The carriage joins a robot's cantilevered arm to two rail blocks. Datum: x from the arm's middle, y forward from the blocks' faces, z up from the rail's middle.

- Blocks: M5 threads at x −69.6 and 7.6, z ±16. Their outer ends, at x −94.6 and 32.6, must meet the end buffers first.
- Arm: a 40 x 80 tube, its middle at z 14, its faced end at y 8. Inside it is 35 x 74 with 3.5 mm corners; only the width is milled. Across it at y 15: 4 mm coiled pins at z −5 and 44, and M4 screws from both sides at z 6 and 31.
- The head's rear buffer needs a face at y 22.5, x −2, z 1.
- Belt anchor behind: M3 screws at x −41 and −23, z −26.9; 58 N.
- Home flag under an edge at z −46.4: M3 at x −37 and −27. Cable bracket on an edge at z 51: M3 at x −12 and −2.
- Fascia above z 60.

The arm's overhang gives 8 N m. 300 a year.

A plate with a spigot does it in one piece. The plate, 112 x 97.4 x 8, bolts to the blocks; the arm slides over the spigot and lands on the plate, so the faced tube end sets it square.

The spigot is 34.9 wide, 0.05 a side under the milled bore. It is 73.4 high, 0.3 clear above and below, because those walls are as extruded. It ends at y 22.5, where its front takes the head's buffer.

The pins hold the tube's end against the plate. The upper one is 70 mm above the tube's lower edge, so the 8 N m overhang pulls it with about 115 N. The M4 threads in the spigot's flanks then clamp the walls.

Two block screws lie inside the spigot, so their 9.5 mm counterbores run through it and leave 6 mm under each head.

It is milled from 6061 from the spigot's side, then faced behind. The flag's and the bracket's threads go into the plate's edges. The plate ends at x 32, so the blocks touch the buffers first.

The part in CadQuery (millimetres):

```python
"""X carriage. x is from the arm's middle; y runs to the rear, with the blocks' faces at 375; z is up from the bench, with the rail's middle at 191."""

import math
import cadquery as cq

PITCH = {3: 0.5, 4: 0.7, 5: 0.8, 6: 1, 10: 1}  # M10 is a fine thread
CLEAR = {3: 3.4, 4: 4.5, 5: 5.5, 6: 6.6}
LEAD_IN = 0.5
SKIN = 1.2
UPRIGHT_IN = 226.6
RAIL_SEAT_Y = 403
ARM_X, X_RANGE = -125, (-4, 316)
X_RAIL_Z = 191
X_BLOCK = (42, 28, 50, 6)
BUFFER_T = 3
X_BLOCK_XS = (BUFFER_T - UPRIGHT_IN - ARM_X - X_RANGE[0] + X_BLOCK[2] / 2, UPRIGHT_IN - BUFFER_T - ARM_X - X_RANGE[1] - X_BLOCK[2] / 2)
X_BLOCK_SCREWS = [(x, X_RAIL_Z + s * 16) for x in X_BLOCK_XS for s in (-1, 1)]
BELT_PITCH = 2
BELT_T = 0.63
BELT_SQUEEZE = 0.1
X_PULLEY_Z = 144
X_TEETH = 48
X_PULLEY_D = round(X_TEETH * BELT_PITCH / math.pi - 0.5, 1)
CARRIAGE_YS, CARRIAGE_XS, CARRIAGE_ZS = (367, RAIL_SEAT_Y - X_BLOCK[1]), (-80, 32), (X_PULLEY_Z + SKIN / 2, 242)
ANCHOR_X = -32
ANCHOR_H = 9
ANCHOR_SCREW_DX = 9
ANCHOR_Z = X_PULLEY_Z + X_PULLEY_D / 2 + BELT_T - BELT_SQUEEZE
CABLE_ARM_SCREW_XS = (-12, -2)
ARM_W = 40
ARM_ZS = (165, 245)
ARM_WALL = 3
ARM_IN = ARM_W / 2 - ARM_WALL
ARM_SKIM = 0.5
ARM_SEAT = ARM_IN + ARM_SKIM  # the arm's tube is milled to this half width at its root
SPIGOT_PLAY, SPIGOT_R, ROUGH_PLAY = 0.05, 3.5, 0.3  # play on milled walls, and on those left as extruded
Y_RANGE = (-185, 77)
Y_BLOCK_Y = 244
Y_BLOCK = (34, 24, 57, 4.5)
SPIGOT_Y = Y_BLOCK_Y + Y_RANGE[1] + Y_BLOCK[2] / 2 + BUFFER_T
ROOT_SCREWS = [(360, 197), (360, 222)]
ROOT_PINS, ROOT_PIN_HOLE = [(360, 186), (360, 235)], 4.1  # coiled pins hold the arm's faced end against the carriage
SIDES = (-1, 1)


def span(middle, size):
    return middle - size / 2, middle + size / 2


def plate(ys, xs, zs, r):
    """A plate from ys[0] to ys[1], with its corners rounded."""
    return (
        cq.Workplane("XZ", origin=(sum(xs) / 2, ys[1], sum(zs) / 2))
        .rect(xs[1] - xs[0], zs[1] - zs[0])
        .extrude(ys[1] - ys[0])
        .edges("|Y")
        .fillet(r)
    )


def tapped(body, plane, points, d, depth):
    """Blind threads; the tap drill goes three pitches further."""
    return (
        body.copyWorkplane(cq.Workplane(plane))
        .pushPoints(points)
        .cboreHole(round(d - PITCH[d], 1), d, depth, depth + 3 * PITCH[d])
    )


ANCHOR_SCREWS = [(ANCHOR_X + s * ANCHOR_SCREW_DX, ANCHOR_Z + ANCHOR_H / 2) for s in SIDES]
CARRIAGE_Y = sum(CARRIAGE_YS) / 2
X_FLAG_SCREWS = [(x, 0) for x in span(ANCHOR_X, 10)]
CABLE_ARM_SCREWS = [(x, 0) for x in CABLE_ARM_SCREW_XS]

(front, rear), (low, high) = CARRIAGE_YS, CARRIAGE_ZS
spigot = ARM_SEAT - SPIGOT_PLAY

# the arm slides over this
arm_spigot = (
    plate((SPIGOT_Y, front), (-spigot, spigot), (ARM_ZS[0] + ARM_WALL + ROUGH_PLAY, ARM_ZS[1] - ARM_WALL - ROUGH_PLAY), SPIGOT_R)
    .faces("<Y")
    .edges()
    .chamfer(LEAD_IN)
)

carriage = (
    plate(CARRIAGE_YS, CARRIAGE_XS, CARRIAGE_ZS, 4)
    .union(arm_spigot)
    .copyWorkplane(cq.Workplane("XZ", origin=(0, SPIGOT_Y, 0)))
    .pushPoints(X_BLOCK_SCREWS)
    .cboreHole(CLEAR[5], 9.5, rear - 6 - SPIGOT_Y)
    .copyWorkplane(cq.Workplane("XZ", origin=(0, front, 0)))
    .pushPoints(ANCHOR_SCREWS)
    .hole(CLEAR[3])
    .copyWorkplane(cq.Workplane("YZ", origin=(spigot, 0, 0)))
    .pushPoints(ROOT_PINS)
    .hole(ROOT_PIN_HOLE)
)
carriage = tapped(carriage, cq.Plane((0, CARRIAGE_Y, low), (1, 0, 0), (0, 0, -1)), X_FLAG_SCREWS, 3, 6)
carriage = tapped(carriage, cq.Plane((0, CARRIAGE_Y, high), (1, 0, 0), (0, 0, 1)), CABLE_ARM_SCREWS, 3, 6)
for s in SIDES:
    side = cq.Plane((s * spigot, 0, 0), (0, s, 0), (s, 0, 0))
    carriage = tapped(carriage, side, [(s * y, z) for y, z in ROOT_SCREWS], 4, 9)

result = carriage
```
